- One of two folding blades of a drone propeller, 558 mm across, turning anticlockwise seen from above.
- Datum: the pivot, 22 mm from the rotor's axis.
- Pivot: a 7.9 mm steel bush. The blade lies between washers 17 mm across, in a space of 8 mm; a wave washer under them takes up its tolerance.
- Hub: a block whose face is 11.5 mm inward of the pivot. The blade folds 92 degrees each way.
- Loads: up to 32.5 N of lift a blade; 6,160 rpm at most. Loaded hover is near 3,700 rpm, for hours.
- Low drag matters, as it sets the flight time.
- The shop can't press carbon, and works to about 4.5 mm as its thickest moulded wall.
- Rain and sun. 1,600 a year, plus spares.

With carbon ruled out, the blade is moulded in nylon with 30 % glass. That is weaker, so the root grows. At full speed a blade of about 31 g pulls 0.031 x 645² x 0.113 m = 1.46 kN. Round the 8.1 mm hole stand a boss 17 mm across and 8 high and a strap 22 wide, some 93 mm² in all, or 16 MPa on average. The hole's edge sees several times that, so it needs a fatigue test.

Lift bends the neck, which is therefore 8.2 mm thick before it fairs into the aerofoil. Three flutes from below core out the root and end where the blade is down to 4.5 mm. A spot beside the hole stays thicker than the shop likes. So does the blade between the flutes near radius 60, at some 5.7 mm, as they are shallow there. Before the mould is cut, they must be deepened there until about 2.5 mm is left above them: 6 mm apart and some 1.5 mm wide, they then leave ribs of 4.5 mm. The added depth lies near the middle of the blade's thickness, so it costs little strength in bending. Saw up the first mouldings and look for voids at both places. The neck also lifts the aerofoil by 1 mm, so that the pull bends the eye against the lift.

The chord is widest, about 43 mm, near radius 90. The trailing edge is 0.6 mm, thin for drag but still fillable.

The part in FreeCAD (millimetres):

```python
"""Anticlockwise blade."""

import math
import FreeCAD as App
import Part
from FreeCAD import Vector

pivot_x = 22
bush_d = 8
root_t, neck_t, root_r, rim_t, eye_d, eye_h = 7.6, 8.2, 11, 4.4, 17, 8
neck_rise = 1  # the neck lifts the aerofoil above the eye, so that the blade's pull bends the eye against the thrust
corings = [(6, 30), (0, 31), (-6, 30)]  # flutes that core the root out from below: place across the blade, radius at which each begins
coring_r, coring_draft, coring_depth, blade_wall = 0.7, 2, 4.2, 4.5
nose_share = 0.03  # of the chord, for the round nose
tail_t = 0.6  # the thinnest trailing edge that filled nylon fills
blade_rows = [  # radius, leading edge, trailing edge, height of the leading edge, angle, thickness, share of the root's square section that is left
    (31, root_r, -root_r, 0, 0, root_t, 1), (37, 10.8, -10.8, 0.4, 3, neck_t, 0.85), (45, 11, -12.2, 1.9, 11, neck_t, 0.45),
    (57, 12.5, -17.5, 3.6, 18, 6.4, 0.1), (75, 14.3, -24.5, 4.3, 19.5, 4.5, 0), (105, 15, -25.5, 4, 16, 3.7, 0),
    (140, 14.8, -23, 3.3, 12.5, 3.2, 0), (175, 14, -19.8, 2.5, 10, 2.8, 0), (210, 13, -16.6, 1.7, 8.5, 2.4, 0),
    (240, 11.7, -14.2, 1.1, 7.5, 2, 0), (260, 10.3, -12.8, 0.7, 7, 1.8, 0), (272, 7, -12.8, 0.5, 6.5, 1.5, 0),
    (279, -2, -15, 0.3, 6, 1.3, 0)]


def tan(degrees):
    return math.tan(math.radians(degrees))


def polar(r, degrees):
    return r * math.cos(math.radians(degrees)), r * math.sin(math.radians(degrees))


def loft(sections):
    return Part.makeLoft(sections, True, False, False, 8)


def blade_sections():
    """The rows, faired: a cubic through each four gives two more sections between its middle two."""
    def between(r, rows):
        shares = [math.prod((r - b[0]) / (a[0] - b[0]) for b in rows if b != a) for a in rows]
        return [sum(share * size for share, size in zip(shares, column)) for column in zip(*rows)]

    return [between(a[0] + (b[0] - a[0]) * j / 3, blade_rows[max(k - 1, 0):k + 3])
            for k, (a, b) in enumerate(zip(blade_rows, blade_rows[1:])) for j in range(3)] + blade_rows[-1:]


def camber(row, hand, u):
    """The point of a section's middle line that lies at the share u of its chord, from the leading edge."""
    r, lead, trail, height, angle = row[:5]
    chord, arch = lead - trail, min(0.04, angle / 150)
    height += neck_rise * (1 - max(row[6], 0))
    return r - pivot_x, hand * (lead - chord * u), height - chord * u * tan(angle) + 4 * arch * chord * u * (1 - u)


def blade_thickness(row, u):
    """The NACA four-digit thickness, blended toward the root into its square section."""
    thick, square = row[5], max(row[6], 0)
    naca = 2.969 * math.sqrt(u) - 1.26 * u - 3.516 * u ** 2 + 2.843 * u ** 3 - 1.036 * u ** 4
    return square * thick + (1 - square) * (tail_t * u + (thick - 0.3 * tail_t) * naca)


def aerofoil(row, hand):
    """Upper face, tail, lower face, and the nose: a parabola that runs into both faces."""
    start, shares = nose_share * (1 - max(row[6], 0)), (0, 0.04, 0.12, 0.3, 0.5, 0.75, 1)
    line = [(*camber(row, hand, u), blade_thickness(row, u)) for u in (start + (1 - start) * share for share in shares)]
    upper, lower = [[Vector(x, y, z + way * t / 2) for x, y, z, t in line] for way in (1, -1)]
    steps = [math.sqrt(nose_share + share) for share in shares]
    top, bottom, nose = Part.BSplineCurve(), Part.BSplineCurve(), Part.BezierCurve()
    top.interpolate(Points=upper, Parameters=steps)
    bottom.interpolate(Points=lower, Parameters=steps)
    nose.setPoles([lower[0], Vector(*camber(row, hand, -start)), upper[0]])
    tail = Part.LineSegment(upper[-1], lower[-1])
    return Part.Wire([curve.toShape() for curve in (top, tail, bottom, nose)])


def blade_coring(hand, across, start):
    """The room of a round-bottomed flute in the underside. It runs out where the blade is no thicker than a moulded wall."""
    sections, (wide, high), foot = [], polar(coring_r, coring_draft), coring_r + eye_h * tan(coring_draft)
    for row in [(start, *blade_rows[0][1:]), *(row for row in blade_sections() if row[0] > start)]:
        u = (row[1] - across) / (row[1] - row[2])
        (x, y, z), thick = camber(row, hand, u), blade_thickness(row, u)
        centre = z - thick / 2 + coring_depth * (thick - blade_wall) / (root_t - blade_wall) - coring_r
        arc = [Vector(x, y - wide, centre + high), Vector(x, y, centre + coring_r), Vector(x, y + wide, centre + high)]
        flanks = [arc[-1], Vector(x, y + foot, centre - eye_h), Vector(x, y - foot, centre - eye_h), arc[0]]
        sections.append(Part.Wire([Part.Arc(*arc).toShape(), *Part.makePolygon(flanks).Edges]))
        if thick < blade_wall:
            break

    # the round end: half of the first section, turned about the flute's upright axis
    x, y, centre = start - pivot_x, hand * across, coring_depth - root_t / 2 - coring_r
    mid_wide, mid_high = polar(coring_r, 45)
    side, top = Vector(x, y + wide, centre + high), Vector(x, y, centre + coring_r)
    arc = Part.Arc(side, Vector(x, y + mid_wide, centre + mid_high), top).toShape()
    flanks = Part.makePolygon([top, Vector(x, y, centre - eye_h), Vector(x, y + foot, centre - eye_h), side])
    end = Part.Face(Part.Wire([arc, *flanks.Edges])).revolve(Vector(x, y, 0), Vector(0, 0, 1), 180)
    return loft(sections).fuse(end)


hand = 1

strap_l = blade_rows[0][0] - pivot_x
blade = loft([aerofoil(row, hand) for row in blade_sections()])
outline = [Vector(x, -root_r, z) for x, z in
           [(0, -rim_t / 2), (strap_l, -root_t / 2), (strap_l, root_t / 2), (0, rim_t / 2), (0, -rim_t / 2)]]
strap = Part.Face(Part.makePolygon(outline)).extrude(Vector(0, 2 * root_r, 0))
rim = Part.makeCylinder(root_r, rim_t, Vector(0, 0, -rim_t / 2))
eye = Part.makeCylinder(eye_d / 2, eye_h, Vector(0, 0, -eye_h / 2))
wing = blade.fuse(strap).fuse(rim).fuse(eye).removeSplitter()
wing = wing.cut([blade_coring(hand, *place) for place in corings])
wing = wing.cut(Part.makeCylinder(bush_d / 2 + 0.05, 2 * eye_h, Vector(0, 0, -eye_h)))

result = wing
Part.show(result)
```
